A patrol robot's 42 kg battery needs a floor to stand on, and the floor also closes its bay from below. Take the middle of the bay as datum, x across the robot. Two steel frame rails run underneath along y, each 40 mm wide, with their axes at x = ±145 mm. Side doors close the bay at x = ±365 mm, and end walls stand on the floor with their outer faces at y = ±267 mm. The battery slides out sideways on two plastic strips at y = ±140 mm. Each strip is held by three M3 screws from above, at x = −240, 40 and 335 mm, and the battery itself by four M8 bolts at x = ±292 mm, y = ±140 mm, with nuts below. While it is being drawn out, its whole weight can rest near one edge. Spray reaches the underside. Sixty a year.

The worst moment is not driving but changing the battery. Its 412 N then rests near the strip's end, about 193 mm outside the rail. Across the 534 mm depth of a 3.04 mm sheet that gives 412 × 193 / (534 × 3.04² / 6) = 97 MPa, well under the 235 MPa of S235, even without help from the end walls.

So the floor is a flat laser-cut sheet of 730 × 534 mm with no folds, welded to both rails. The end walls are welded along its edges and stiffen it further.

The strips' M3 screws go into threads tapped straight into the sheet: 3.04 mm holds six turns, enough for screws that only locate a strip. That saves loose nuts underneath. The battery's own bolts carry the load and pass through 9 mm holes to lock nuts. The floor is powder-coated after welding, with the threads masked.

The part in CadQuery (millimetres):

```python
"""Bay floor."""

import cadquery as cq

SIDES = (1, -1)
T3 = 3.04
CLEAR = {2: 2.4, 3: 3.4, 4: 4.5, 5: 5.5, 6: 6.6, 8: 9, 10: 11, 12: 13}  # clearance holes


def corners(a, b):
    return [(s * a, t * b) for s in SIDES for t in SIDES]


BAY_X = 365
BAY_HALF = 267
BATTERY_BOLT_X = 292
RUNNER_Y = 140
BATTERY_BOLTS = corners(BATTERY_BOLT_X, RUNNER_Y)
SLIDE_SCREWS = (-240, 40, 335)

floor = (
    cq.Workplane("XY")
    .rect(2 * BAY_X, 2 * BAY_HALF)
    .pushPoints(BATTERY_BOLTS)
    .circle(CLEAR[8] / 2)
    .pushPoints([(x, s * RUNNER_Y) for x in SLIDE_SCREWS for s in SIDES])
    .circle(1.5)
    .extrude(T3)
)

result = floor
```
